This shell closes the base of an indoor robot all round, is lowered over it from above, and carries sensors and switches but no load; 150 a year, with no money for a mould. From the middle of its lower edge, 70 mm above the floor, a chassis plate of 688 x 438, R105, with a notch 100 wide and 16 deep in the middle of its front edge, lies 20 to 26 up, and brackets offer M4 nuts under a surface 112 up at ±209/±188 and ±95/±334 (x across, y lengthwise). It must pass over a plate of 618 x 368 and wheel guards out to x ±195, and a cover of 701 x 451 inside comes down to 114. In front, 42 up, sit a 15 mm receiver, M4 studs at ±26/±18 around it, and 16 mm sensor eyes ±13 across, 54 higher; behind, 80 up, from the left as seen from there, devices of 16, 19, 16 and 19 mm at -65, -30, 30 and 65.

A large thin shell at this volume suits vacuum-formed ABS: one simple form, no mould. The wall is drawn 3 mm thick. Forming stretches the sheet to about 1.8 times its area, so it starts at 5 mm and comes out near 3 mm on average, thinner at the corners.

The lower edge measures 708 x 458 mm with R115 corners, which clears the chassis plate by about 6 mm. The walls lean in by 1.5 degrees, so that the shell leaves its form. It is 115 high, so its top's underside rests on the brackets at 112.

The top is routed out to 652 x 402. That passes the 618 x 368 plate and leaves 6 mm beside the wheel guards. The rim that remains, about 25 mm wide, stiffens the walls and takes eight screws in 5.5 mm holes, with play for a formed part. Its outer edge has R6, over which the upper cover laps by 1 mm.

The holes for front and rear devices are drilled square to the leaning walls in a jig, 0.5 mm over size for sensors and 0.2 for switches.

The model, in CadQuery:

```python
"""Skirt."""

import math
import cadquery as cq

SIDES = (1, -1)


def quad(x, y, about=(0, 0)):
    return [(about[0] + a * x, about[1] + b * y) for b in SIDES for a in SIDES]


def pair(x, y=0):
    return [(x, y), (-x, y)]


def turned(x, y, degrees):
    c, s = math.cos(math.radians(degrees)), math.sin(math.radians(degrees))
    return x * c - y * s, x * s + y * c


CLEAR = {3: 3.4, 4: 4.5, 5: 5.5, 6: 6.6, 8: 9}
BASE_L, BASE_W, BASE_R = 708, 458, 115
SKIRT_H = 115
SKIRT_DRAFT = 1.5
SKIRT_EDGE = 6
SKIRT_WALL, SKIRT_FLANGE = 3, 28
BRACKET_INSET = 33
BRACKET_NUT = (13, 0)
BRACKETS = ([(x, y, 0 if x > 0 else 180) for x, y in quad(BASE_W / 2 - BRACKET_INSET, 188)]
            + [(x, y, 90 if y > 0 else 270) for x, y in quad(95, BASE_L / 2 - BRACKET_INSET)])


def on_brackets(points):
    return [(x + turned(*p, angle)[0], y + turned(*p, angle)[1]) for x, y, angle in BRACKETS for p in points]


NOSE_H, REAR_H = 42, 80
STRIP_RISE = 18
STUD_PITCH = 52
STUDS = quad(STUD_PITCH / 2, STRIP_RISE)
SONAR_D, SONAR_PITCH, SONAR_RISE, RECEIVER_D, SENSOR_PLAY = 16, 26, 54, 15, 0.5
SONARS = pair(SONAR_PITCH / 2, SONAR_RISE)
SWITCH_X, SWITCH_D, SOCKET_X, SOCKET_D, PANEL_PLAY = -30, 19, 30, 16, 0.2
RELEASE_X, REAR_STOP_X = 65, -65  # brake release and second stop button


def skirt_wall(end, height):
    """The outside of the skirt's front (-1) or rear (1) wall, at that height above its lower edge."""
    lean = math.radians(SKIRT_DRAFT)
    return cq.Plane(
        origin=(0, end * (BASE_L / 2 - height * math.tan(lean)), height),
        xDir=(-end, 0, 0),
        normal=(0, end * math.cos(lean), math.sin(lean)),
    )


NOSE, REAR = skirt_wall(-1, NOSE_H), skirt_wall(1, REAR_H)


def base_plan(inset):
    return (
        cq.Sketch()
        .rect(BASE_W - 2 * inset, BASE_L - 2 * inset)
        .vertices()
        .fillet(BASE_R - inset)
    )


def skirt_form(inset=0):
    """A drafted tub, closed on top, or the room that lies inset inside it."""
    return (
        cq.Workplane("XY")
        .placeSketch(base_plan(inset))
        .extrude(SKIRT_H - inset, taper=SKIRT_DRAFT)
        .faces(">Z")
        .edges()
        .fillet(SKIRT_EDGE - inset)
    )


SKIRT_SCREWS = on_brackets([BRACKET_NUT])
SKIRT_HOLES = [(NOSE, SONARS, SONAR_D + SENSOR_PLAY), (NOSE, [(0, 0)], RECEIVER_D + SENSOR_PLAY), (NOSE, STUDS, CLEAR[4]),
               (REAR, [(SWITCH_X, 0), (RELEASE_X, 0)], SWITCH_D + PANEL_PLAY), (REAR, [(SOCKET_X, 0), (REAR_STOP_X, 0)], SOCKET_D + PANEL_PLAY)]

skirt = (
    skirt_form()
    .cut(skirt_form(SKIRT_WALL))
    .cut(cq.Workplane("XY").placeSketch(base_plan(SKIRT_FLANGE)).extrude(SKIRT_H))
    .copyWorkplane(cq.Workplane("XY", origin=(0, 0, SKIRT_H)))
    .pushPoints(SKIRT_SCREWS)
    .hole(CLEAR[5])
)
for plane, points, d in SKIRT_HOLES:
    skirt = (
        skirt.copyWorkplane(cq.Workplane(plane).workplane(offset=1))
        .pushPoints(points)
        .hole(d, 2 * SKIRT_WALL)
    )

result = skirt
```
